- Holds one servo in a robot's base and stops the arm that it drives. Datum: level with the shelf's top, straight under the servo's shaft; x outward, y across, z up. The shaft lies along y at z 17.
- Servo: case 40.4 × 20 mm, from x −30.3 to 10.1. Its ears' front face is at y 13.5, with holes at x −34.85 and 14.65, z 12 and 22. It goes in from +y and stalls at 0.9 N m.
- Arm link: 17 mm wide, edge from y −7.6 to −2.7. It swings from upright to 75° inward and must halt there, touched 40 to 46 mm from the shaft.
- Shelf: it reaches inward only to about x 3; beyond that, two 6.4 mm pillars of the same height carry the frame. Fixing points at x/y −34.7/−19 (a pillar), 24.8/−19 and 24.8/19; a 3.1 mm hole at −35.7/9 (the other pillar) and a 17.8 mm hole at 21.3/0. Screws, here and in the servo's ears: 2.9 × 9.5 mm, thread-forming.
- Shell, outward of the frame: its inside is round about the robot's middle, which is at x −98.7. The radius is 132.2 mm at z 2, and the wall leans inward by 15° as it rises.
- Inward of x −43, the room up to z 14 belongs to a circuit board. The arm's slot there is 27 mm wide.
- Indoors; 1,500 a year.

Two forces set the layout. The servo's stall torque over its ears is 0.9 N m / 49.5 mm = 18 N, and the halted link presses with 0.9 N m / 43 mm = 21 N. Both are light work for moulded ABS.

A cradle with an open top stands on a 2 mm floor. Its two posts end at y 13.5, where the ears seat, and hold the pilot holes for four screws; a side core forms these. Pockets keep the posts from being solid.

Toward the robot's middle the floor steps up to z 17, which leaves 15 mm under it for the circuit board. On that step stands the stop, a 2 mm rib whose top slopes with the link's edge. Over 6 × 2 mm it carries 21 N at under 2 MPa.

A 3 mm pin drops into the pillar's hole and a round collar into the shelf's, so the frame is located before its three screws go in.

The part in FreeCAD (millimetres):

```python
"""Servo frame."""

import math

import FreeCAD as App
import Part
from FreeCAD import Vector


def sin(angle):
    return math.sin(math.radians(angle))


def cos(angle):
    return math.cos(math.radians(angle))


def tan(angle):
    return math.tan(math.radians(angle))


SHOULDER_U, SHOULDER_Z = 98.7, 41  # the servo's shaft: from the robot's middle, and over the table
SERVO_DOWN = 165
SHELL_WALL = 2.4
FOOT_R = 141.7
FOOT_LEAN = 15
SLOT_HALF = 12.8
SLOT_ROUND = 3
SLOT_U = 33
SHELL_GAP = 0.4  # between the robot's shell and this frame
BOSS_D = 6.4
PILOT_D = 2.3
CLEAR_D = 3.3
DRAFT = 1
WALL = 2.2
LEDGE_Z = 24
LEG_U = 120
LEG_D = 21
SERVO_L = 40.4
SERVO_W = 20
SERVO_EAR_T = 2.5
SERVO_AXIS = 10.1
SERVO_HOLE_PITCH = (49.5, 10)
SERVO_V = 16  # the ears' back face, under the screw heads
SERVO_HOLES = [(SERVO_AXIS - SERVO_L / 2 + a * SERVO_HOLE_PITCH[0] / 2, b * SERVO_HOLE_PITCH[1] / 2) for a in (-1, 1) for b in (-1, 1)]
FRAME_U, FRAME_V, FRAME_TOP, FRAME_ROUND, FRAME_FLOOR = (58, 119.4), 4.2, 54, 3, 2
STEP_U, STEP_Z = 56.2, 41  # the floor steps up over the main board
FRAME_SCREWS, FRAME_PIN, FRAME_PIN_D = [(64, -19), (123.5, -19), (123.5, 19)], (63, 9), 3
STOP_REACH, STOP_T = (40, 46), 2  # the rib that the lower link lies on at SERVO_DOWN: from and to along the link, thickness
LINK_W = 17
LOWER_V = -2.7

ORIGIN, X_AXIS, Y_AXIS, Z_AXIS = Vector(0, 0, 0), Vector(1, 0, 0), Vector(0, 1, 0), Vector(0, 0, 1)


def turn(angle, u, v):
    return u * cos(angle) - v * sin(angle), u * sin(angle) + v * cos(angle)


def outline(*points):
    """A face through corners (x, y) or (x, y, radius)."""
    corners = [Vector(p[0], p[1], 0) for p in points]
    count = len(points)
    arcs, ends = [], []
    for i, p in enumerate(points):
        corner = corners[i]
        if len(p) < 3:
            arcs.append(None)
            ends.append((corner, corner))
            continue
        radius = p[2]
        before = (corners[i - 1] - corner).normalize()
        after = (corners[(i + 1) % count] - corner).normalize()
        half = before.getAngle(after) / 2
        start = corner + before * (radius / math.tan(half))
        end = corner + after * (radius / math.tan(half))
        middle = corner + (before + after).normalize() * (radius / math.sin(half) - radius)
        arcs.append(Part.Arc(start, middle, end).toShape())
        ends.append((start, end))
    edges = []
    for i in range(count):
        if arcs[i]:
            edges.append(arcs[i])
        edges.append(Part.LineSegment(ends[i][1], ends[(i + 1) % count][0]).toShape())
    return Part.Face(Part.Wire(edges))


def upright(*points):
    """An outline of (x, z) or (x, z, radius), in the XZ plane."""
    return outline(*points).rotated(ORIGIN, X_AXIS, 90)


def rectangle(x, y, length, width, *radius):
    """The corners of a rectangle around (x, y)."""
    return [(x + a * length / 2, y + b * width / 2, *radius) for a, b in ((-1, -1), (1, -1), (1, 1), (-1, 1))]


def tapered(points, height, taper):
    """A block that stands on a rectangle's corners, its sides leaning inward."""
    inset = height * tan(taper)
    x_mid = sum(p[0] for p in points) / 4
    y_mid = sum(p[1] for p in points) / 4
    upper = [
        (x + math.copysign(inset, x_mid - x), y + math.copysign(inset, y_mid - y), *[r - inset for r in radius])
        for x, y, *radius in points
    ]
    wires = [outline(*points).OuterWire, outline(*upper).translated(Vector(0, 0, height)).OuterWire]
    return Part.makeLoft(wires, True, True)


def turned(*points):
    """A profile of (r, z) or (r, z, radius), revolved about z."""
    return upright(*points).revolve(ORIGIN, Z_AXIS, 360)


def peg(d, z0, z1, draft=DRAFT):
    """A cone that is d across at z0 and grows toward z1."""
    height = abs(z1 - z0)
    return Part.makeCone(d / 2, d / 2 + height * tan(draft), height, Vector(0, 0, z0), Vector(0, 0, z1 - z0))


def foot_r(z, inset=0):
    return FOOT_R - inset / cos(FOOT_LEAN) - z * tan(FOOT_LEAN)


FRAME_SEAT_V = SERVO_V - SERVO_EAR_T


def on_frame(u, v):
    return u - SHOULDER_U, v


def frame_corings():
    """Screw holes and pockets in the posts, open toward the servo's ears."""
    axis_z = SHOULDER_Z - LEDGE_Z
    depth = FRAME_SEAT_V - FRAME_V - 2
    pockets = [
        tapered(rectangle(x, axis_z - 1.7, 6.4, 25.4, 0.8), depth, DRAFT)
        for x in (FRAME_U[0] - SHOULDER_U + 5, FRAME_U[1] - SHOULDER_U - 5.1)
    ]
    places = [Vector(x, axis_z + z, 0) for x, z in SERVO_HOLES]
    bosses = [peg(BOSS_D - 1, 0, 8).translated(p) for p in places]
    pilots = [peg(PILOT_D, 7.6, 0, 0.5).translated(p) for p in places]
    corings = [pocket.cut(bosses) for pocket in pockets] + pilots
    # drawn flat, then stood up with the depth along -y
    return [c.rotated(ORIGIN, X_AXIS, 90).translated(Vector(0, FRAME_SEAT_V, 0)) for c in corings]


def under_step():
    """The room under the floor's raised end."""
    u, z = STEP_U - SHOULDER_U, STEP_Z - LEDGE_Z - FRAME_FLOOR
    room = upright((-200, -1), (u + 0.3, -1), (u, z, 0.6), (-200, z))
    return room.translated(Vector(0, -100, 0)).extrude(Vector(0, 200, 0))


def link_stop():
    """A rib on the floor's raised end, its top along the lower link's edge."""
    near, far = (turn(SERVO_DOWN, reach, LINK_W / 2)[0] for reach in STOP_REACH)
    rib = tapered(rectangle((near + far) / 2, LOWER_V - 0.5 - STOP_T / 2, near - far, STOP_T), 6, DRAFT)
    rib.translate(Vector(0, 0, STEP_Z - LEDGE_Z))
    link = Part.makeBox(200, 200, 100, Vector(-100, -100, -LINK_W / 2))
    link.rotate(ORIGIN, Y_AXIS, 180 - SERVO_DOWN)
    link.translate(Vector(0, 0, SHOULDER_Z - LEDGE_Z))
    return rib.cut(link)


def make_servo_frame():
    (u0, _), (u1, _) = on_frame(FRAME_U[0], 0), on_frame(FRAME_U[1], 0)
    top, sill, half = FRAME_TOP - LEDGE_Z, SHOULDER_Z - LEDGE_Z - SERVO_W / 2 - 0.25, SERVO_V
    near, far = SERVO_AXIS + 0.25, SERVO_AXIS - SERVO_L - 0.25

    cradle = tapered(
        [(u0, FRAME_V, FRAME_ROUND), (u1, FRAME_V, FRAME_ROUND), (u1, FRAME_SEAT_V + 3), (u0, FRAME_SEAT_V + 3)],
        top - FRAME_FLOOR,
        0.6,
    )
    cradle.translate(Vector(0, 0, FRAME_FLOOR))
    rim = [e for e in cradle.Edges if e.CenterOfMass.z > top - 0.01 and e.CenterOfMass.y < FRAME_SEAT_V]
    cradle = cradle.makeFillet(FRAME_ROUND - 1, rim)
    behind = Part.makeBox(u1 - u0 + 20, 20, top + 10, Vector(u0 - 10, FRAME_SEAT_V, 0))
    servo = upright((far, sill), (near, sill), (near + 0.3, top + 1), (far - 0.3, top + 1)).extrude(Vector(0, 30, 0))
    cradle = cradle.cut(behind).cut(servo)

    nose, back = SLOT_U + 0.5 - SHOULDER_U, STEP_U + FRAME_FLOOR + 0.4 - SHOULDER_U
    step = tapered(
        [(nose, -SLOT_HALF, SLOT_ROUND), (back, -SLOT_HALF), (back, SLOT_HALF), (nose, SLOT_HALF, SLOT_ROUND)],
        STEP_Z - LEDGE_Z,
        0.6,
    )
    step = step.cut(under_step())

    # the floor of the arm's trough
    floor = outline((u0 - 1, -half, 1), (40, -half), (40, half), (u0 - 1, half, 1)).extrude(Vector(0, 0, FRAME_FLOOR))
    lugs, holes = [], []
    for u, v in FRAME_SCREWS:
        x, y = on_frame(u, v)
        lugs.append(Part.makeBox(7.4, abs(y), FRAME_FLOOR, Vector(x - 3.7, min(y, 0), 0)))
        lugs.append(Part.makeCylinder(3.7, FRAME_FLOOR, Vector(x, y, 0)))
        holes.append(Part.makeCylinder(CLEAR_D / 2, FRAME_FLOOR + 2, Vector(x, y, -1)))
    shell = Part.makeCylinder(
        foot_r(LEDGE_Z + FRAME_FLOOR, SHELL_WALL + SHELL_GAP), FRAME_FLOOR + 2, Vector(-SHOULDER_U, 0, -1)
    )
    floor = floor.multiFuse(lugs).removeSplitter().common(shell).cut(holes)

    frame = floor.multiFuse([cradle, step, link_stop()]).removeSplitter()
    hollow = tapered(
        rectangle((near + far) / 2, (FRAME_V + FRAME_SEAT_V) / 2, SERVO_L - 2, 5, 1), sill - 2, DRAFT
    )
    frame = frame.cut([hollow] + frame_corings())

    # clocks the frame
    pin = turned((0, -3), (FRAME_PIN_D / 2 - 0.5, -3), (FRAME_PIN_D / 2, -2.5), (FRAME_PIN_D / 2, 0), (0, 0))
    pin.translate(Vector(*on_frame(*FRAME_PIN), 0))
    # the collar, in the shelf's 17.8 mm hole
    r = LEG_D / 2 - WALL + 0.4
    collar = turned((r - 1.5, 0), (r - 1.4, -2), (r - 0.5, -2), (r, -1.5), (r, 0))
    collar.translate(Vector(*on_frame(LEG_U, 0), 0))
    return frame.multiFuse([pin, collar]).removeSplitter()


result = make_servo_frame()
Part.show(result)
```
